This lid closes a battery case that floats in a pool in full sun, and carries its fittings: a charging socket (24 mm hole, four M3 on a 29 mm square), an M12 switch, an M16 cable gland, an M12 vent, and an aerial cap 102 mm across with four screws on an 87 mm circle and the aerial's lead through a 20 mm hole in the middle, whose seat must be flat and at least 60 mm above the deck. From the case's centre, in mm, the hull's opening is 244 × 282, nuts hold the lid 2.5 above the deck, over a sponge gasket, and ten M5 bolts stand at (±38, ±157), (±125, ±112) and (±137, 0). The deck's sides bow: it is 310 wide in the middle and 273 at ±140 lengthwise. Its hand holes begin at ±178 on the centre line and curve back to ±166 at their ends, ±87 across. Its carrying loops join it at the corners, outside a line through (88, 166), (112, 150) and (134, 140). Make 1,200 a year.

For a large shell with one nominal wall I choose vacuum forming: ASA, which stands sunlight, over a single raised tool. At 1,200 a year that spares a large two-part mould. The 2.5 mm drawn is the mean wall after forming. The lid has nearly 1.5 times the area of its outline, so the sheet must start at 4 mm; one of 2.5 mm would end near 1.7. The sides come out thinner than the top.

Every fitting needs a flat face, and every face needs draft. Socket and switch share a panel that leans back 19°, and the gland has one that leans 12°. The top rises 71 mm above the deck and ends in a flat 104 mm across for the cap. The vent stands on one of two steps in the rear corners, 30 mm lower.

A flat flange of thin sheet would bow between its bolts, so its edge turns down by 10 mm. This lip drops outside the deck's sides, and at the ends into the hand holes. Where the loops join, the corners are trimmed off. The outline is milled, as forming leaves it rough.

The part in build123d (millimetres):

```python
"""Case lid."""

import functools
import math
from build123d import *

SHEET = 2.5  # thermoformed walls
DRAFT = 0.6  # degrees
CASE_LID_LIP = 10
CASE_FLANGE = (161, 183, (135, 160), 12)
CASE_DOME = (120, 139, (105, 122), 42)
CASE_DOME_H = 66
LID_NOTCH, NOTCH_R = ((88, 166), (112, 150), (134, 140)), 10
PAD_LEAN, PAD_Y, GLAND_AT = 12, 48, (0, 21)
STEP_AT, STEP_DEEP, VENT_AT = (48, 80), 30, (-70, 99)  # a step in each rear corner of the lid; the vent stands on one
KNOBS = [(s * x, y) for s in (-1, 1) for x, y in ((38, -157), (125, -112), (137, 0), (125, 112), (38, 157))]
PANEL_W, PANEL_Y, PANEL_LEAN, PANEL_BLEND = 138, -143, 19, 4
SOCKET_AT = (0, 34)
SWITCH_AT = (41, 37)
SOCKET_HOLES = 29
CAP_FLANGE_D = 100
CAP_PCD = 87
CAP_TURN = 3


def pin(d, z0, z1, x=0, y=0, draft=DRAFT):
    """A boss or core pin, d across at z0, that tapers toward z1."""
    at = Plane((x, y, z0), z_dir=(0, 0, z1 - z0))
    tip = d / 2 - abs(z1 - z0) * math.tan(math.radians(draft))
    return Solid.make_cone(d / 2, tip, abs(z1 - z0), at) if draft else Solid.make_cylinder(d / 2, abs(z1 - z0), at)


def pad(length, width, r, z0, z1, x=0, y=0, draft=DRAFT):
    """A pad, rib or pocket with round corners, of that size at z0, that tapers toward z1."""
    less = abs(z1 - z0) * math.tan(math.radians(draft))
    with BuildPart() as part:
        for z, inset in ((z0, 0), (z1, less)):
            with BuildSketch(Plane((x, y, z))):
                if r:
                    RectangleRounded(length - 2 * inset, width - 2 * inset, max(r - inset, r / 2))
                else:
                    Rectangle(length - 2 * inset, width - 2 * inset)
        loft(ruled=True)
    return part.part


def barrel(half_x, half_y, corner, r, inset=0, z=0):
    """An outline of four arcs with round corners; with inset, a parallel to it."""
    x, y = corner
    side_r, end_r = (y * y / (half_x - x) + half_x - x) / 2, (x * x / (half_y - y) + half_y - y) / 2
    with BuildSketch() as outline:
        with BuildLine():
            for _ in range(20):  # where the two arcs cross
                x = half_x - side_r + math.sqrt((side_r - inset) ** 2 - y * y)
                y = half_y - end_r + math.sqrt((end_r - inset) ** 2 - x * x)
            for s in (-1, 1):
                ThreePointArc((s * x, -y), (s * (half_x - inset), 0), (s * x, y))
                ThreePointArc((-x, s * y), (0, s * (half_y - inset)), (x, s * y))
        make_face()
        fillet(outline.vertices(), r - inset)
    return outline.sketch.moved(Pos(0, 0, z))


def polar(r, degrees):
    return r * math.cos(math.radians(degrees)), r * math.sin(math.radians(degrees))


def circle_of(pcd, count=4, start=45):
    return [polar(pcd / 2, start + k * 360 / count) for k in range(count)]


def corners(x, y):
    return [(s * x, t * y) for s in (-1, 1) for t in (-1, 1)]


def blend(points, steps):
    """Points on the smooth curve (a cubic B-spline) that these points steer."""
    out = []
    for i in range(len(points) - 3):
        a, b, c, d = points[i:i + 4]
        for t in (k / steps for k in range(steps + (i == len(points) - 4))):
            out.append((a * (1 - t) ** 3 + b * (3 * t ** 3 - 6 * t * t + 4) + c * (3 * t * (1 + t - t * t) + 1) + d * t ** 3) / 6)
    return out


def flowing_body(lines, inset=0, steps=3):
    """A solid lofted through character lines, mirrored both ways. With inset, the room behind a wall that thick."""
    rings = []
    for quarter in lines:
        half = quarter + [(x, -y, z) for x, y, z in quarter[-2::-1]]
        ring = [Vector(p) for p in half + [(-x, y, z) for x, y, z in half[-2:0:-1]]]
        rings.append(blend(ring[-1:] + ring + ring[:2], 2)[:-1])
    ribs = [blend([rib[0] * 2 - rib[1], *rib, rib[-1] * 2 - rib[-2]], steps) for rib in zip(*rings)]
    count, last, wires = len(ribs), len(ribs[0]) - 1, []
    for j in range(last + 1):
        points = []
        for i, rib in enumerate(ribs):
            out = (rib[min(j + 1, last)] - rib[max(j - 1, 0)]).cross(ribs[(i + 1) % count][j] - ribs[i - 1][j]).normalized()
            p = rib[j] - out * inset
            points.append(Vector(p.X, p.Y, rib[j].Z - inset) if j in (0, last) else p)
        wires.append(Wire([Edge.make_spline(points, periodic=True, parameters=list(range(count + 1)))]))
    return Solid.make_loft(wires)


def case_dome_line(inset, z):
    half_x, half_y, (x, y), r = CASE_DOME
    a, b = half_x - inset, half_y - inset
    steer = ((0, 1.003), (0.3, 1), (0.56, 0.975), (0.77, 0.93), (0.9, 0.82), (0.95, 0.65), (0.985, 0.44), (1, 0.22), (1.003, 0))
    return [(a * u, b * v, z) for u, v in steer]


PANEL = Plane((0, PANEL_Y, SHEET), x_dir=(1, 0, 0), z_dir=(0, -math.cos(math.radians(PANEL_LEAN)), math.sin(math.radians(PANEL_LEAN))))
SIDE_PAD = Plane((CASE_DOME[0] + 3, PAD_Y, SHEET), x_dir=(0, 1, 0), z_dir=(math.cos(math.radians(PAD_LEAN)), 0, math.sin(math.radians(PAD_LEAN))))


def leaning_block(face, width, top, r, inset, crown=0):
    """A flat face for fittings that stands out of the lid's dome, with draft and round edges."""
    with BuildPart() as block:
        with BuildSketch(face.offset(-inset)):
            with BuildLine():
                half, high = width / 2 - inset, top - inset * (1 - face.z_dir.Z) / face.y_dir.Z
                ends = [(s * (half - 6), high + 2 * inset * crown / half) for s in (-1, 1)]
                Polyline(ends[0], (-half - 1, -10), (half + 1, -10), ends[1])
                ThreePointArc(ends[0], (0, high + crown + 0.1), ends[1])
            make_face()
        extrude(amount=-60, dir=(face.z_dir.X, face.z_dir.Y, 0))
        fillet([e for e in block.edges() if e.center().Z > 0 and (e.center() - face.origin).dot(face.z_dir) > -45], r - inset)
    return block.part


@functools.cache
def case_lid_body(inset):
    """z = 0 under the lid's flange. With inset, the tool that it is formed on."""
    top = CASE_DOME_H + SHEET
    lines = [case_dome_line(*row) for row in ((-12, -1.5), (-3, 2), (2, 6), (4, 16), (6.5, 29), (11.5, 45), (22, 58), (44, top - 4), (72, top - 1.5), (100, top - 1))]
    with BuildPart() as body:
        add(flowing_body(lines, inset, 2))
        with BuildPart(mode=Mode.SUBTRACT) as step:  # the steps at the rear
            add([pad(90 + 2 * inset, 70 + 2 * inset, 12 + inset, top + 10, top - STEP_DEEP - inset, s * (STEP_AT[0] + 41), STEP_AT[1] + 31, 6) for s in (-1, 1)])
            fillet(step.edges().group_by(Axis.Z)[0], 2 + inset)
        fillet([e for e in body.faces().sort_by(SortBy.AREA)[-1].edges() if e.center().Y > 60 and e.bounding_box().min.Z > 20], 4 - inset)
        add(PANEL.location * pad(PANEL_W - 30, 30, 0, -inset - 1, 20, draft=0), mode=Mode.SUBTRACT)  # the dome's foot stays behind the panel
        add(leaning_block(SIDE_PAD, 52, 43, 7, inset))  # for the tether's gland
        add(pin(CAP_FLANGE_D + 24 - inset, top - 10 - inset, top - inset, draft=45))
        with BuildPart() as flange:
            lip = CASE_LID_LIP + 3 * inset
            loft([barrel(*CASE_FLANGE, inset + (z + CASE_LID_LIP) / 20, z) for z in (-lip, SHEET - inset)], ruled=True)
            fillet(flange.faces().sort_by(Axis.Z)[-1].edges(), 5.5 - inset)
        add(leaning_block(PANEL, PANEL_W, 59, 8, inset, 5))
        fillet(body.edges(Select.NEW), PANEL_BLEND + inset)
    return body.part


def lid_notch(s, t):
    """The corners are trimmed off where the carrying loops pass."""
    (x0, y0), (x1, y1), (x2, y2) = LID_NOTCH
    with BuildLine() as trim:
        FilletPolyline(*[(s * x, t * y) for x, y in ((x0, y0 + 22), (x0, y0), (x1, y1), (x2, y2), (x2 + 26, y2))], radius=NOTCH_R)
    return trim.wire()


def case_lid_holes():
    """Each as a plane on the lid's outside, and a diameter."""
    top = CASE_DOME_H + SHEET
    holes = [(Plane((x, y, SHEET)), 6) for x, y in KNOBS] + [(Plane((0, 0, top)), 20)] + [(Plane((x, y, top)), 4.5) for x, y in circle_of(CAP_PCD, 4, CAP_TURN)]
    holes += [(Plane((*VENT_AT, top - STEP_DEEP)), 12.2)]
    on_panel = [(SOCKET_AT, 24), (SWITCH_AT, 12.2)] + [((SOCKET_AT[0] + u, SOCKET_AT[1] + v), 3.4) for u, v in corners(SOCKET_HOLES / 2, SOCKET_HOLES / 2)]
    return holes + [(PANEL.shift_origin(PANEL.from_local_coords(at)), d) for at, d in on_panel] + [(SIDE_PAD.shift_origin(SIDE_PAD.from_local_coords(GLAND_AT)), 16.2)]


with BuildPart() as lid:
    add(case_lid_body(0))
    add(case_lid_body(SHEET), mode=Mode.SUBTRACT)
    with BuildSketch():
        for s, t in corners(1, 1):
            with BuildLine():
                add(trim := lid_notch(s, t))
                Polyline(trim @ 0, (s * CASE_FLANGE[1], t * CASE_FLANGE[1]), trim @ 1)
            make_face()
    extrude(amount=20, both=True, mode=Mode.SUBTRACT)
    add([Solid.make_cylinder(d / 2, 5, at.offset(-4)) for at, d in case_lid_holes()], mode=Mode.SUBTRACT)

result = lid.part
```
